- White cover for the top and back of a robot's head; light knocks only.
- Datum: head centre, z up, y to the rear. The crown must reach z 140.
- Three internal posts take 3 mm countersunk screws, square to the surface at about (±40, 75, 10) and (0, 102, 103).
- A dark visor laps over its front edge from z 84 to 96. There the visor's inside is about 74 to 72 mm to each side and 93 to 88 mm ahead.
- A dark band is glued round its back from z 17 to 96, up to 76 mm to each side and 103 mm behind.
- Face and camera fill the front below z 84. The neck nods 30° each way beneath.
- It goes on from above and behind.
- 10 a year.

This is a thin cap that closes inward at both ends: over the brow in front and toward the nape behind. A rigid former would have no straight way out of it. Sintering it from nylon powder avoids the former, and ten a year don't justify a split mould.

The wall is 2 mm, growing to 4 mm at the crown. The front is cut away below z 84, which leaves a 12 mm lap under the visor and a free view for the camera. The back runs down to z −26 and is open below for the neck.

Three countersunk holes lie square to the surface over the posts. The outside follows the inner faces of visor and band, with 0.1 mm left for the band's adhesive. PA12 comes out matt and slightly rough, so the skull is painted white, except under visor and band. Sintering can stray by 0.3 mm or more on this size, which is more than the gap, and paint would fill it too. So these strips are masked just inside the edges of visor and band, and sanded until both slide on; the band's adhesive then holds on bare nylon.

CAD program (CadQuery, mm):

```python
"""Skull."""

import math
import cadquery as cq

CLEARANCE = {2: 2.4, 2.5: 2.9, 3: 3.4, 4: 4.5, 5: 5.5, 6: 6.6}  # ISO 273 medium
X, Y, Z = cq.Vector(1, 0, 0), cq.Vector(0, 1, 0), cq.Vector(0, 0, 1)


def polar(r, degrees):
    return r * math.cos(math.radians(degrees)), r * math.sin(math.radians(degrees))


WALL = 2
DRAFT = 1.5
HEAD = [  # from the head's centre: z, x from and to, y from and to, fullness (2 is an ellipse), y of the widest line
    (-62, -20, 20, -78, 10, 2, -30), (-52, -38, 38, -88, 40, 2, -15), (-35, -55, 55, -93, 62, 2.1, 0), (-12, -66, 66, -97, 80, 2.1, 0), (2, -70, 70, -105, 87, 2, 0), (20, -73, 73, -100, 93, 2.2, 0),
    (55, -76, 76, -98, 99, 2.3, 0), (85, -74, 74, -93, 103, 2.3, 0), (105, -68, 68, -81, 102, 2.2, 0), (122, -55, 55, -58, 93, 2.1, 12), (133, -36, 36, -28, 76, 2, 22), (138, -19, 19, 0, 56, 2, 27), (140, -7, 7, 19, 39, 2, 28)]
BROW = 84
NAPE = -26


def countersink(d, depth, head):
    """The room of a countersunk clearance hole, 90 degrees."""
    r, hole = head * d / 2, CLEARANCE[d] / 2
    return (
        cq.Workplane("XZ")
        .polyline([(0, -depth), (hole, -depth), (hole, hole - r), (r + 1, 1), (0, 1)])
        .close()
        .revolve(360, (0, 0), (0, 1))
    )


def row_at(rows, z):
    """The row at a height, on curves that pass through the given rows and never overshoot them."""
    k = min(max(sum(r[0] <= z for r in rows) - 1, 0), len(rows) - 2)

    def slope(i, c):
        rates = [(b[c] - a[c]) / (b[0] - a[0]) for a, b in zip(rows[max(i - 1, 0):i + 1], rows[max(i - 1, 0) + 1:i + 2])]
        return 2 * rates[0] * rates[-1] / (rates[0] + rates[-1]) if rates[0] * rates[-1] > 0 else 0

    h = rows[k + 1][0] - rows[k][0]
    t = (z - rows[k][0]) / h
    return [(1 + 2 * t) * (1 - t) ** 2 * rows[k][c] + t * (1 - t) ** 2 * h * slope(k, c) + t * t * (3 - 2 * t) * rows[k + 1][c] + t * t * (t - 1) * h * slope(k + 1, c) for c in range(1, 7)]


def on_row(row, angle):
    """A point of a section; the angle runs from the front (0) over the outer side (90). Both halves lean in from the widest line by the draft."""
    x0, x1, y0, y1, n, mid = row
    c, s = polar(1, angle)
    r = (abs(s) ** n + abs(c) ** n) ** (-1 / n)
    y = (mid - y0 if c > 0 else y1 - mid) * r * c
    return (x0 + x1) / 2 + ((x1 - x0) / 2 - math.tan(math.radians(DRAFT)) * abs(y)) * r * s, mid - y


def skin_points(rows, z, angles, out=0):
    """Points and normals of the skin at one height, moved out by a thickness."""
    here, below, above, found = row_at(rows, z), row_at(rows, z - 2), row_at(rows, z + 2), []
    for a in angles:
        run = cq.Vector(*on_row(here, a + 0.5)) - cq.Vector(*on_row(here, a - 0.5))
        flat = cq.Vector(run.y, -run.x).normalized()
        rise = (cq.Vector(*on_row(above, a)) - cq.Vector(*on_row(below, a))).dot(flat) / 4
        found.append((cq.Vector(*on_row(here, a), z) + flat * (out * math.hypot(1, rise)), (flat - Z * rise).normalized()))
    return found


def half_section(rows, z, out, back):
    """The front or the back half of a section."""
    points = [p for p, _ in skin_points(rows, z, [-90 + 180 * back + 11.25 * k for k in range(17)], out)]
    way = Y * (1 if back else -1)
    lean = X * (math.tan(math.radians(DRAFT)) * (-1 if back else 1))
    step = abs(points[1].y - points[0].y)
    return cq.Edge.makeSpline(points, tangents=[(way + lean) * step, (lean - way) * step], parameters=list(range(17)), scale=False)


def stations(rows, z0, z1):
    """Heights at even steps along the skin."""
    fine = [z0 + (z1 - z0) * k / 200 for k in range(201)]
    edges, run = [row_at(rows, z)[:4] for z in fine], [0]
    for a, b in zip(edges, edges[1:]):
        run.append(run[-1] + math.hypot((z1 - z0) / 200, max(abs(u - v) for u, v in zip(a, b))))
    count = max(round(run[-1] / 5), 4)
    spots = [(min(sum(r <= run[-1] * k / count for r in run), 200), run[-1] * k / count) for k in range(count + 1)]
    return [fine[i - 1] + (fine[i] - fine[i - 1]) * (s - run[i - 1]) / (run[i] - run[i - 1]) for i, s in spots]


def skin(rows, z0, z1, out=0):
    """The solid that the skin encloses between two heights."""
    sections = [cq.Wire.assembleEdges([half_section(rows, z, out, back) for back in (0, 1)]) for z in stations(rows, z0, z1)]
    return cq.Workplane(obj=cq.Solid.makeLoft(sections))


def spot(rows, z, angle):
    """A fixing point on the skin, its z along the normal."""
    point, normal = skin_points(rows, z, [angle])[0]
    return cq.Location(cq.Plane(origin=point, normal=normal))


SKULL_FIXINGS = [(10, 145), (10, 215), (103, 180)]  # height and angle, clear of the head band

skull = skin(HEAD, NAPE, HEAD[-1][0]).cut(skin(HEAD, NAPE, HEAD[-1][0] - 2 * WALL, -WALL))
skull = skull.cut(
    cq.Workplane("XY", origin=(0, -150, -100)).box(200, 151, BROW + 100, centered=(True, False, False))
)

screw_room = countersink(3, 5, 2).val().transformGeometry(cq.Matrix())
for z, angle in SKULL_FIXINGS:
    skull = skull.cut(cq.Workplane(obj=screw_room.moved(spot(HEAD, z, angle))))

result = skull
```
